Main lengthwise beam of a driverless container carrier; two stand side by side. Distances are from mid-length, heights from the floor.
- Two cross frames, 15 mm thick, cross it at 808 to 823 mm. They stand from 170 to 500 mm and are slotted from below up to 255 mm.
- Each frame can bring 9.8 kN down on it.
- Castors carry it at 1,290 mm, with 50 mm trail in any direction.
- Between 925 mm either side, rollers and guards leave room only below 360 mm. Beyond that the body's top frame rests on it at 520 mm.
- Wheel-arm bearings: M14 screws at 1,190 ± 120 mm, heights 274.5 and 395.5 mm.
- Bumper brackets: M8 screws at 1,495 and 1,540 mm, height 60 mm.
- A cable bundle in a 50 mm grommet passes at 1,550 mm, height 420 mm.
- The end rails' inner faces stand at 1,660 mm.
- A battery stands between the two beams on a tray that hangs under them, 240 kg together: M8 screws from below at 130 and 390 mm either side.
- Cable duct: M5 screws at mid-length and 600 mm either side, height 305 mm.
- Scanner arms: M8 screws at 1,620 mm, heights 300 and 330 mm. Hatch switches: M4 screws at 1,637 mm, heights 460 and 485 mm.
- The top frame's M8 screws come down into it at 940 mm.
- Front end only: charging collector, 9 mm holes at 1,480 and 1,530 mm, height 95 mm. Rear end only: chain guards, M6 screws into the upright edge at 925 mm, heights 435 and 470 mm.
- Indoor and dock use; 50 a year.

The beam has to be low under the rollers, tall in the end bays, and reach down to the bumper. One laser-cut plate of 15 mm S355 does all three without a joint. It is 3,300 mm long.

In the middle it runs from 125 to 340 mm, 20 mm under the guards. Past 925 mm it rises to 520 mm, and near the ends a toe drops to 25 mm for the bumper brackets.

The frames enter from above in slots 16.4 mm wide. Rolled plate of 15 mm may be up to 1 mm thicker, and wouldn't enter a slot of 15.4 mm; here the thickest still has 0.2 mm a side. The frames are clamped for welding with their inner faces at 808 mm, so thinner plate leaves its gap on the outer side: 1.2 mm if it is 15.0 mm thick, 1.8 mm if it is 14.4 mm. The fillet welds on that side get a leg longer by the gap. The frames' own slots take this beam, whose plate varies as much. Their designer is asked to make them 16.4 mm wide instead of 15.4 mm, with the added 1 mm on the side away from the battery. Each slot ends at 255 mm, so 130 mm of plate remains below. That is the weakest section. The battery and its tray add 600 N at each end to the frame's 9,800 N: 10,400 N x 525 mm / (15 x 130²/6) = 129 MPa.

The thickness also gives the M14 screws about one diameter of thread, so the bearings need no nuts. Threads are drilled in a jig after cutting. The outline is symmetrical end to end, and the same piece serves both sides.

CAD program (build123d, mm):

```python
"""Web. One of the two long beams, slotted from above for the roller frames; its toes carry the bumper.

It is drawn lying flat: x is the distance from mid-length, with the front at -x, y the height from the floor, and z the thickness. In the names, Y stands for the length and Z for the height."""

from build123d import *

END = 1700
TOP, SKIRT = 560, 160  # top of the end bays, lower edge of the body
BAY = 920  # the end bays begin here
PROFILE = 40
HALF = PROFILE / 2
STRINGER_L = END - BAY - 2 * PROFILE
BAY_MID = (END + BAY) / 2
HATCH_GAP = 3
HATCH_L = STRINGER_L - 2 * HATCH_GAP
RIB_SCREW_Y = HATCH_L / 2 - HALF
INTERLOCK_SCREW_ZS = (460, 485)
INTERLOCK_Y = BAY_MID + RIB_SCREW_Y
RAIL_Z = 60
BRACKET_YS = (1495, 1540)
WEB_T = 15
WEB_LOW = 125
WEB_WAIST = 340
WEB_END = 1650
WEB_TOP = TOP - PROFILE
WEB_BAY = BAY + 5
TOE_Z, TOE_FROM, TOE_TO = 25, 1500, 1605
FRAME_Y = 808
FRAME_T = 15
HALVING_Z = 255
WELD_PLAY = 0.2
FRAME_OVER = 1  # the frames' rolled plate may be so much thicker; it then stands out further from mid-length
FRAME_OUT = FRAME_Y + FRAME_T
DUCT_Z = 305
DUCT_SCREW_YS = (-600, 0, 600)
WAY_Y = 1550
WAY_Z = 420
WAY_D = 50
TRAY_SCREW_YS = (-390, -130, 130, 390)
CHARGER_YS, CHARGER_Z = (1480, 1530), 95
GUARD_SCREW_ZS = (435, 470)
UNIT_Y = 1190
PLATE_T = 20
FORK_Z = 260
FORK_TOP = FORK_Z + PLATE_T
RING_H = 50
RING_SEAT = 2.5
SPRUNG_Z = FORK_TOP + RING_H - 2 * RING_SEAT
PILLOW_BOLTS = 121
SWING_DY = 120
SWING_Z = SPRUNG_Z + PLATE_T / 2
SCANNER_Y = 1620
ARM_SCREW_ZS = (300, 330)
X, Y, Z = Vector(1, 0, 0), Vector(0, 1, 0), Vector(0, 0, 1)
COARSE = {3: 0.5, 4: 0.7, 5: 0.8, 6: 1, 8: 1.25, 10: 1.5, 12: 1.75, 14: 2, 16: 2}
TAP_DRILL = {3: 2.5, 4: 3.3, 5: 4.2, 6: 5, 8: 6.8, 10: 8.5, 12: 10.2, 14: 12, 16: 14}
POINT = 0.3  # length of a drill's point, in diameters


def drilled(start, along, d, through, **more):
    return {"at": tuple(start), "along": tuple(along), "d": d, "depth": round(through + POINT * d + 1, 1), **more}


def tapped(start, along, size, length, fine=None, **more):
    """A thread of that length, with three pitches of drilled hole under it."""
    pitch = fine or COARSE[size]
    d = size - fine if fine else TAP_DRILL[size]
    return {"at": tuple(start), "along": tuple(along), "d": d, "depth": round(length + 3 * pitch + POINT * d, 1), "tap": size, "tap_depth": length, "pitch": pitch, **more}


def clear_holes(spots, thick, d, **more):
    return [drilled((x, y, thick), -Z, d, thick, **more) for x, y in spots]


def tapped_holes(spots, thick, size, fine=None):
    return [tapped((x, y, thick), -Z, size, thick + 2 * (fine or COARSE[size]), fine) for x, y in spots]


def turned(*half):
    """A solid of revolution about Z from its half section, as (radius, z)."""
    return Solid.revolve(Face(Wire.make_polygon([(r, 0, z) for r, z in half])), 360, Axis.Z)


def cut_holes(holes):
    tools = []
    for h in holes:
        r, depth = h.get("ream", h["d"]) / 2, h["depth"]
        mouth, sink = h.get("tap", 2 * r) / 2, h.get("countersink", 0) / 2
        half = [(0, 0), (sink, 0), (mouth, sink - mouth)] if sink else [(0, 0), (mouth, 0)]
        if "tap" in h:
            half += [(mouth, h["tap_depth"]), (r, h["tap_depth"])]
        tools.append(Plane(h["at"], z_dir=h["along"]) * turned(*half, (r, depth - 2 * POINT * r), (0, depth)))
    if tools:
        add(tools, mode=Mode.SUBTRACT)


def mirrored(half):
    """A closed outline from its right half."""
    return [*half, *[(-x, y) for x, y in reversed(half)]]


def plate(outline, thick, holes=(), radius=0, rounds=(), windows=()):
    """A flat piece on z = 0. rounds: (x, y, d) and windows: (x, y, w, h) are cut with the outline; holes are drilled."""
    with BuildPart() as part:
        with BuildSketch() as flat:
            add(Face(Wire.make_polygon(outline if sum(a[0] * b[1] - a[1] * b[0] for a, b in zip(outline, [*outline[1:], outline[0]])) > 0 else outline[::-1])))
            if radius:
                fillet(flat.vertices(), radius)
            for x, y, d in rounds:
                with Locations((x, y)):
                    Circle(d / 2, mode=Mode.SUBTRACT)
            for x, y, w, h in windows:
                with Locations((x, y)):
                    RectangleRounded(w, h, min(20, 0.45 * min(w, h)), mode=Mode.SUBTRACT)
        extrude(amount=thick)
        cut_holes(holes)
    return part.part


BOTH = (-1, 1)
WEB_HOLES = [
    *[tapped((y, WEB_LOW, WEB_T / 2), Y, 8, 15) for y in TRAY_SCREW_YS],
    *clear_holes([(-y, CHARGER_Z) for y in CHARGER_YS], WEB_T, 9),
    *tapped_holes([(y, DUCT_Z) for y in DUCT_SCREW_YS], WEB_T, 5),
    *tapped_holes([(s * UNIT_Y + t * SWING_DY, SWING_Z + u * PILLOW_BOLTS / 2) for s in BOTH for t in BOTH for u in BOTH], WEB_T, 14),
    *tapped_holes([(s * INTERLOCK_Y, z) for s in BOTH for z in INTERLOCK_SCREW_ZS], WEB_T, 4),
    *tapped_holes([(s * y, RAIL_Z) for s in BOTH for y in BRACKET_YS] + [(s * SCANNER_Y, z) for s in BOTH for z in ARM_SCREW_ZS], WEB_T, 8),
    *[tapped((s * (BAY + HALF), WEB_TOP, WEB_T / 2), -Y, 8, 26) for s in BOTH],
    *[tapped((WEB_BAY, z, WEB_T / 2), X, 6, 13) for z in GUARD_SCREW_ZS]]

near, far = FRAME_Y - WELD_PLAY, FRAME_OUT + FRAME_OVER + WELD_PLAY
half = [(TOE_FROM - 110, WEB_LOW), (TOE_FROM - 20, TOE_Z), (TOE_TO, TOE_Z), (TOE_TO, SKIRT), (WEB_END, SKIRT), (WEB_END, WEB_TOP), (WEB_BAY, WEB_TOP),
        (WEB_BAY, WEB_WAIST), (far, WEB_WAIST), (far, HALVING_Z), (near, HALVING_Z), (near, WEB_WAIST)]

result = plate(mirrored(half), WEB_T, WEB_HOLES, rounds=[(s * WAY_Y, WAY_Z, WAY_D) for s in BOTH])
```
